Needed: 4,000,000 a year, two per rail terminal. Each clamps a pushed-in wire on a copper plate and lets go when a button is pressed. It carries no current. Datum: centre of the spring's seat; x towards the wire, z up, in mm.

- Plate: vertical face at x 7.6. Wires up to 2.3 thick stand against it and are gripped between z −4 and −7, in a pocket 2.9 wide.
- Support: a tab 1.6 wide, with a vertical face at x −1.65 towards the wire, top at z −7, floor at z −9.4.
- Boss: 2.3 across, at x −0.1, z 0.25.
- Cavity: 4.6 wide, roof at z 2, loaded from the side.
- Button nose: radius 0.4 at x 4.2. Its underside travels from z −2.1 down by 3.1, between cheeks 2.95 apart, and must open 2.4 at the plate.
- The wire must resist a 60 N pull at −40 to 100 °C.

A large opening in a small cavity calls for a wound loop and very strong strip: 301 stainless, cold rolled to 1,900 MPa. It needs no plating. A progressive die cuts the blank and curls the loop, with the bends across the grain.

The strip is 0.27 mm thick. The loop is 4.2 mm wide, nearly the cavity's width, with an inside radius of 1.57 mm that closes to 1.5 mm when fitted and clears the boss. An estimated 7.6 N on a 2.5 mm² wire bends it to 7.6 × 7.9 / (4.2 × 0.27² / 6) = about 1,180 MPa. That force counts on a preload. Made to its fitted shape, the leg would only touch the plate at rest. A 2.5 mm² wire turns the leg by about 20°, so the grip would be 7 / (20 + 7), or about a quarter, too weak. So the die forms the loop 7° wider, with the legs further apart, and the program draws this free shape. Its gripping edge reaches x 8.1, and the plate holds it back at 7.6.

The support leg narrows to 2.5 mm and the knee to 2 mm, so both legs share the bending. The gripping end is 2.7 mm wide and fits the pocket. Fitted, it slopes at 42°, so a pull on the wire digs its edge in. Under the nose the slope is 15° at rest and stays below 50°, so the button returns. A straight heel bears on the tab.

CAD program (build123d, mm):

```python
"""Leg spring. Drawn free, as the die forms it: the loop wider by PRELOAD, the legs further apart.
Sizes and slopes are given as fitted, its edge on the bar, which is the copper plate with its tab.
Origin: the centre of the loop. CLAMP_X, TAB_X and PIVOT_X are measured from the terminal's middle."""

from math import cos, radians, sin
from build123d import *

CLAMP_X = 20
TAB_X = 10.75
PIVOT_X = 12.4
SPRING_T, SPRING_W, LOOP_R, KINK_R = 0.27, 4.2, 1.5, 1.3  # the loop's rear edge lies on the closed side
LOOP_SLOPE, BACK_SLOPE = 62, 115
NECK, BACK_NECK, HEEL = 2.7, 1.7, 2.4
RAMP, RAMP_SLOPE, LEG_SLOPE = 2.6, 15, 42  # the button bears at 50 degrees at most, and so comes back
BACK_W, KNEE_W = 2.5, 2  # both legs narrow as their moment falls, and so share the loop's work
LEG_W = 2.7  # the clamping leg's end fills the wire pocket
PRELOAD = 7  # degrees by which the loop is formed wider; 0 draws the spring as fitted
LOOP_MID, KINK_MID = LOOP_R + SPRING_T / 2, KINK_R + SPRING_T / 2
_loop, _back, _ramp, _leg = map(radians, (LOOP_SLOPE, BACK_SLOPE, RAMP_SLOPE, LEG_SLOPE))
KNEE_X = PIVOT_X + LOOP_MID * sin(_loop) + NECK * cos(_loop) + KINK_MID * (sin(_loop) - sin(_ramp))
HUMP_X = KNEE_X + RAMP * cos(_ramp) + KINK_MID * (sin(_leg) - sin(_ramp))
LEG = (CLAMP_X - HUMP_X - SPRING_T / 2 * sin(_leg)) / cos(_leg)  # its edge bears on the bar's upright
KINK_X = PIVOT_X - LOOP_MID * sin(_loop) + BACK_NECK * cos(_loop) + KINK_MID * (sin(_back) - sin(_loop))
BACK = (TAB_X + SPRING_T / 2 + KINK_MID * (1 - sin(_back)) - KINK_X) / cos(_back)  # the heel bears on the bar's tab


def strip_section(line, end, width):
    """The spring's section at one end of a line of its side view."""
    path = Plane.XZ * line.edge()
    return Face.make_rect(width, SPRING_T, Plane(path @ end, (0, 1, 0), path % end))


with BuildLine():
    # The loop keeps its length, and so closes to LOOP_MID when fitted
    loop = CenterArc((0, 0), LOOP_MID * 180 / (180 - PRELOAD), 90 - LOOP_SLOPE + PRELOAD, 180 - PRELOAD)
    neck = PolarLine(loop @ 0, NECK, PRELOAD - LOOP_SLOPE)
    knee = JernArc(neck @ 1, neck % 1, KINK_MID, LOOP_SLOPE - RAMP_SLOPE)
    ramp = PolarLine(knee @ 1, RAMP, PRELOAD - RAMP_SLOPE)
    hump = JernArc(ramp @ 1, ramp % 1, KINK_MID, RAMP_SLOPE - LEG_SLOPE)
    leg = PolarLine(hump @ 1, LEG, PRELOAD - LEG_SLOPE)
    back_neck = PolarLine(loop @ 1, BACK_NECK, -LOOP_SLOPE)
    kink = JernArc(back_neck @ 1, back_neck % 1, KINK_MID, LOOP_SLOPE - BACK_SLOPE)
    back = PolarLine(kink @ 1, BACK, -BACK_SLOPE)
    ankle = JernArc(back @ 1, back % 1, KINK_MID, BACK_SLOPE - 90)
    heel = PolarLine(ankle @ 1, HEEL, -90)
with BuildPart() as spring:
    for lines, width in (([loop], SPRING_W), ([knee], KNEE_W), ([hump, leg], LEG_W), ([kink, back, ankle, heel], BACK_W)):
        sweep(strip_section(lines[0], 0, width), Plane.XZ * Wire([line.edge() for line in lines]))
    # Tapers between the bends
    for line, start, end in ((neck, SPRING_W, KNEE_W), (ramp, KNEE_W, LEG_W), (back_neck, SPRING_W, BACK_W)):
        loft([strip_section(line, 0, start), strip_section(line, 1, end)], ruled=True)

result = spring.part
```
